- Carries a bench hat stretcher that stands loose on the bench. 300 a year.
- Datum: top face, below the fixed half-block's flat face; X runs towards that block's back.
- Fixed half-block: half-round foot of 81 mm radius, from X = 0 to 81. Two 5 x 60 countersunk wood screws come up at X 20, Y ±55, and two M8 x 50 countersunk bolts (heads 17.9 across) at X 56, Y ±28. The bolts must end 28 to 34 mm above the top face.
- Iron rail: flange 32 wide and 5 thick, X -213 to 83, held from above by eight 4 x 20 wood screws at X -200, -90, -65 and 60, Y ±10.5.
- Sliding half-block: 162 mm wide, travels back to X = -157.
- Loads: 270 N pull on each bolt; 1.7 N m of winding torque about X, resisted only by the tool's 5.6 kg.
- Steam and drips. Planks are at most 200 mm wide; bench space is 350 x 180 mm.

The board has to tie rail and block together and stay flat on the bench while someone winds. I rout it from a planed cherry plank, grain along the rail, and varnish it against steam.

At 162 mm wide it matches the foot and fits the plank. The tool's 55 N at 79 mm, where the rounded edge meets the bench, resists 4.3 N m, well over the 1.7 N m of winding. Under the fixed block the end is a half-circle of 81 mm radius that follows the foot. The other end runs 16 mm past the rail, with 10 mm corners. The top and bottom edges are rounded 2 mm.

A thickness of 20 mm brings the bolts 30 mm above the top, inside their range. The rail screws reach 15 mm into the wood; their 2.8 mm pilots go 16 mm deep and leave 4 mm below. Bolts and block screws are countersunk from underneath, so that no head lifts the board.

CAD program (FreeCAD, mm):

```python
"""Baseboard. Z = 0 is the underside; the brief's datum, the top face, lies at Z = BOARD_T."""

import FreeCAD as App
import Part
from FreeCAD import Vector

RAIL_SCREW = (4, 20)
BLOCK_SCREW = (5, 60)
PILOT, PILOT_EXTRA = 0.7, 1  # pilot holes: share of the diameter, depth past the tip
SCREW_PLAY = 0.5
BOARD_L, BOARD_T = 310, 20
BOARD_CORNER, BOARD_EDGE = 10, 2
FOOT_R = 81
BLOCK_SCREW_X, BLOCK_SCREW_Y = 20, 55
BOLT_HEAD = 17.9
BOLT_HOLE = 9
BOLT_X = 56
BOLT_Y = 28
RAIL_T = 5
RAIL_HOLE_X, RAIL_HOLE_Y = (-200, -90, -65, 60), 10.5
RAIL_HOLES = [(x, side * RAIL_HOLE_Y) for x in RAIL_HOLE_X for side in (-1, 1)]
BLOCK_HOLES = [(BLOCK_SCREW_X, side * BLOCK_SCREW_Y) for side in (-1, 1)]
BOLT_HOLES = [(BOLT_X, side * BOLT_Y) for side in (-1, 1)]


def countersunk(x, y, hole_d, head_d):
    """Through hole with a 90 degree countersink in the underside."""
    shank = Part.makeCylinder(hole_d / 2, BOARD_T, Vector(x, y, 0))
    head = Part.makeCone(head_d / 2, 0, head_d / 2, Vector(x, y, 0))
    return shank.fuse(head)


back_x = FOOT_R - BOARD_L
nose = Part.Arc(Vector(0, -FOOT_R, 0), Vector(FOOT_R, 0, 0), Vector(0, FOOT_R, 0))
sides = Part.makePolygon(
    [
        Vector(0, FOOT_R, 0),
        Vector(back_x, FOOT_R, 0),
        Vector(back_x, -FOOT_R, 0),
        Vector(0, -FOOT_R, 0),
    ]
)
outline = Part.Wire([nose.toShape()] + sides.Edges)
board = Part.Face(outline).extrude(Vector(0, 0, BOARD_T))

corners = [
    e
    for e in board.Edges
    if abs(e.CenterOfMass.x - back_x) < 0.001
    and abs(e.CenterOfMass.z - BOARD_T / 2) < 0.001
]
board = board.makeFillet(BOARD_CORNER, corners)

rims = [e for e in board.Edges if abs(e.CenterOfMass.z - BOARD_T / 2) > 1]
board = board.makeFillet(BOARD_EDGE, rims)

holes = [
    countersunk(x, y, BLOCK_SCREW[0] + SCREW_PLAY, 2 * BLOCK_SCREW[0])
    for x, y in BLOCK_HOLES
]
holes += [countersunk(x, y, BOLT_HOLE, BOLT_HEAD) for x, y in BOLT_HOLES]

pilot_depth = RAIL_SCREW[1] - RAIL_T + PILOT_EXTRA
holes += [
    Part.makeCylinder(
        PILOT * RAIL_SCREW[0] / 2, pilot_depth, Vector(x, y, BOARD_T - pilot_depth)
    )
    for x, y in RAIL_HOLES
]

result = board.cut(holes).removeSplitter()
Part.show(result)
```
